- Links a servo's arm to the horn of a wing's control surface.
- Datum: the horn's pin; x forward along the link, z sideways towards the servo's arm.
- Horn end: a nylon clevis with a female M2 thread from x = 7.5 to 16, locked by a nut 1.6 mm thick. The link's length must be adjustable.
- Servo end: an arm 1.6 mm thick with a 2.05 mm hole square to x, at x = 41.5, z = 7. A push-on clip, 1 mm thick, goes on behind the arm.
- In flight: about 2 N, reversing. With the servo stalled: 46 N at mid-travel, 91 N at full throw.
- Outdoor use, damp grass.
- 300 a year, two per aircraft.

The arm's hole is 2.05 mm, so 2 mm wire can be its own pivot and needs no second joint. I use hard-drawn 304 stainless wire, which does not rust in damp grass, and bend it cold.

The first 10 mm carries the M2 thread, enough for clevis, lock nut and some adjustment. Next comes an 11° crank that leads the rod sideways, then a bend that turns the end square to x and through the arm. Both bends have a 3 mm radius. The end reaches z = 10.6, about 1.7 mm past the clip.

The 7 mm offset bends the rod. In flight, 2 N x 7 mm on the thread's 1.5 mm core gives about 42 MPa. A stalled servo would give some 970 MPa there at mid-travel and 1,900 MPa at full throw, if the clevis took the whole moment. Even hard-drawn wire would bend at that, so this case is to be tested.

CAD program (build123d, mm):

```python
"""Pushrod."""

import math
from bisect import bisect
from build123d import *

ROOT_X, TIP_X = 158, 568  # panel seam; start of the winglet
ROOT_LE = 156.5
LE_SWEEP = 28
TE_SWEEP = 16
TE_CURVE = [(0, 430), (20, 415), (40, 402), (60, 392), (100, 378), (140, 368), (165, 364), (185, 363.5), (205, 367), (230, 374)]
THICKNESS, BLUNTNESS, CAMBER, REFLEX_AT = 0.11, 0.35, 0.38, 0.9  # reflexed wing section
POD = [  # y, half width, crown, belly
    (22, 35, 21, 17), (57, 48, 32, 32), (112, 63, 44, 46), (192, 73, 58, 56),
    (272, 81, 56, 47), (322, 81, 37, 33), (372, 78, 19, 20), (432, 70, 8, 10)]
POD_SHOULDER, POD_FADE, POD_BLEND = 100, 50, 33  # lean of the flanks, run-out to the trailing edge, fillet to the wing
POD_GONE = 140  # from here outward the body is plain wing
BELLY = [(0, 32), (100, 35), (160, 37), (215, 40), (250, 38.5), (280, 33.5), (310, 27), (350, 22.5), (390, 24), (432, 30)]  # y and depth of the flat that carries the skids
CHINE = 6  # blend from the flat to the flanks
TAIL_Y, TAIL_HALF, TAIL_RISE, TAIL_LONG = 416, 21, 13, 70  # motor fairing
SKIN = 0.5
RIM_GAP = 0.08
WALL = 0.8  # printed shells
HINGE_AT = 0.75  # of the chord
ELEVON_X = 348
TAPE = 0.5
HORN_X = 369
HORN_AFT = 7
HORN_PIN_AHEAD = 5
HORN_PIN_UP = 14.5
LINK_LONG = 41
SERVO_Z = 1.5
ARM_HOLE = 8
ARM_LEAN = 4


def tan(degrees):
    return math.tan(math.radians(degrees))


def ease(t):
    t = min(max(t, 0), 1)
    return t * t * (3 - 2 * t)


def faired(points):
    """The curve of a batten through the points, as a function."""
    xs, ys = zip(*points)
    h, bend = [b - a for a, b in zip(xs, xs[1:])], [0.0] * len(xs)
    for _ in range(50):
        for i in range(1, len(h)):
            kink = (ys[i + 1] - ys[i]) / h[i] - (ys[i] - ys[i - 1]) / h[i - 1]
            bend[i] = (6 * kink - h[i - 1] * bend[i - 1] - h[i] * bend[i + 1]) / (2 * (h[i - 1] + h[i]))

    def at(x):
        i = min(max(bisect(xs, x) - 1, 0), len(h) - 1)
        b = (x - xs[i]) / h[i]
        a = 1 - b
        return a * ys[i] + b * ys[i + 1] + ((a**3 - a) * bend[i] + (b**3 - b) * bend[i + 1]) * h[i] ** 2 / 6

    return at


POD_ROWS = [(0, *POD[0][1:]), *POD]
pod_width_squared = faired([(0, 0), *[(y, half**2) for y, half, _, _ in POD]])
pod_aspect = faired([(y, (crown + belly) / 2 / half) for y, half, crown, belly in POD_ROWS])
pod_bias = faired([(y, (crown - belly) / (crown + belly)) for y, _, crown, belly in POD_ROWS])
belly_flat = faired(BELLY)
te_curve = faired([*TE_CURVE, *[(TE_CURVE[-1][0] + run, TE_CURVE[-1][1] + run * tan(TE_SWEEP)) for run in range(30, 420, 30)]])


def rounded_x(x, radius=20):
    """Distance from the centre line, rounded off there so that both halves meet without a crease."""
    return abs(x) if abs(x) > radius else (radius + x * x / radius) / 2


def wing_le(x):
    return ROOT_LE + (rounded_x(x) - ROOT_X) * tan(LE_SWEEP)


def trailing(x):
    return te_curve(rounded_x(x))


def foil_squared(s, chord):
    """Square of the wing's half thickness at the share s of its chord; negative ahead of it."""
    rest = 1 - min(max(s, 0), 1)
    return s * (1.3 * THICKNESS * chord * rest * (1 + BLUNTNESS * rest**6)) ** 2


def foil_bias(s):
    """The share by which camber raises the upper skin and flattens the lower."""
    return CAMBER * math.tanh(3 * math.sqrt(s)) * (1 - (s / REFLEX_AT) ** 4)


def depth_squared(x, y):
    """Square of the half thickness of wing and pod, blended."""
    le, te = wing_le(x), trailing(x)
    wing = foil_squared((y - le) / (te - le), te - le)
    if abs(x) > POD_GONE:
        return wing
    pod = (pod_aspect(y) * math.tanh((te - y) / POD_FADE)) ** 2 * (pod_width_squared(y) - x * x) / (1 + (x / POD_SHOULDER) ** 2)
    blend = (POD_BLEND * math.tanh((te - y) / POD_FADE / 2)) ** 2 * ease((POD_GONE - abs(x)) / POD_FADE) + 1e-9
    return max(wing, pod) + max(blend - abs(wing - pod), 0) ** 3 / (6 * blend**2)


def height(x, y, side):
    """Distance of the outside from the parting plane."""
    s = min(max((y - wing_le(x)) / (trailing(x) - wing_le(x)), 0), 1)
    winged = ease((abs(x) - 30) / 75)
    bias = winged * foil_bias(s) * ease(3 * winged - 2 + 10 * s) + (1 - winged) * pod_bias(y)
    tail = TAIL_RISE * ease(0.88 - (TAIL_Y - y) / TAIL_LONG) * max(1 - (x / (TAIL_HALF + abs(TAIL_Y - min(y, TAIL_Y)) / 2)) ** 2, 0) ** 1.5
    full = RIM_GAP + math.sqrt(max(depth_squared(x, y), 0)) * (1 + side * bias) + SKIN * s * s + tail
    if side > 0 or abs(x) > POD_GONE:
        return full
    return min(full, belly_flat(y)) - max(CHINE - abs(full - belly_flat(y)), 0) ** 3 / (6 * CHINE**2)


def normal(x, y, side, e=1e-4):
    rise_x, rise_y = height(x + e, y, side) - height(x - e, y, side), height(x, y + e, side) - height(x, y - e, side)
    return Vector(-rise_x, -rise_y, side * 2 * e).normalized()


def level(x, y, side=1, inset=0.0):
    """z of the face that lies inset under the outside."""
    return side * (height(x, y, side) - inset / abs(normal(x, y, side).Z))


def hinge_point(x):
    """On the elevon's hinge, in the middle of the hinge strip."""
    y = wing_le(x) + HINGE_AT * (trailing(x) - wing_le(x))
    return Vector(x, y, level(x, y, 1, WALL + TAPE / 2))


HINGE_LINE = (hinge_point(TIP_X) - hinge_point(ELEVON_X)).normalized()
ELEVON_UP = normal(HORN_X, hinge_point(HORN_X).Y, 1)
HINGE_PLANE = Plane(hinge_point(HORN_X), x_dir=HINGE_LINE, z_dir=ELEVON_UP - HINGE_LINE * ELEVON_UP.dot(HINGE_LINE))  # x along the hinge, y aft
HORN_PIN = HINGE_PLANE.from_local_coords((0, HORN_AFT - HORN_PIN_AHEAD, HORN_PIN_UP))
FORWARD = HINGE_LINE.cross(Vector(0, 0, 1)).normalized()
SERVO_PLANE = Plane(Vector(HORN_PIN.X, HORN_PIN.Y, SERVO_Z) + FORWARD * LINK_LONG, x_dir=HINGE_LINE, z_dir=FORWARD.cross(HINGE_LINE))  # x along the servo's axis, y aft
ROD_D = 2
ROD_R = 3
ROD_CRANK = 11
ROD_START = 9
ROD_STRAIGHT = 11
ROD_END = 10.6
ARM_EYE = SERVO_PLANE.from_local_coords(Vector(0, 0, ARM_HOLE).rotate(Axis.X, -ARM_LEAN))
ROD_PLANE = Plane(HORN_PIN, x_dir=(ARM_EYE - HORN_PIN) - HINGE_LINE * (ARM_EYE - HORN_PIN).dot(HINGE_LINE), z_dir=-HINGE_LINE)  # x forward, z inboard
ROD_SPAN = (ARM_EYE - HORN_PIN).dot(ROD_PLANE.x_dir)
ROD_SLANT = (ROD_SPAN - ROD_START - ROD_STRAIGHT - ROD_R) / math.cos(math.radians(ROD_CRANK))
ROD_LEG = ROD_END - ROD_R - ROD_SLANT * math.sin(math.radians(ROD_CRANK))

with BuildPart() as rod:
    with BuildLine(Plane.XZ) as path:
        shank = Line((ROD_START, 0), (ROD_START + ROD_STRAIGHT, 0))
        crank = JernArc(shank @ 1, shank % 1, ROD_R, ROD_CRANK)
        slant = PolarLine(crank @ 1, ROD_SLANT, ROD_CRANK)
        bend = JernArc(slant @ 1, slant % 1, ROD_R, 90 - ROD_CRANK)
        PolarLine(bend @ 1, ROD_LEG, 90)
    with BuildSketch(Plane.YZ.offset(ROD_START)):
        Circle(ROD_D / 2)
    sweep(path=path.line)

result = rod.part
```
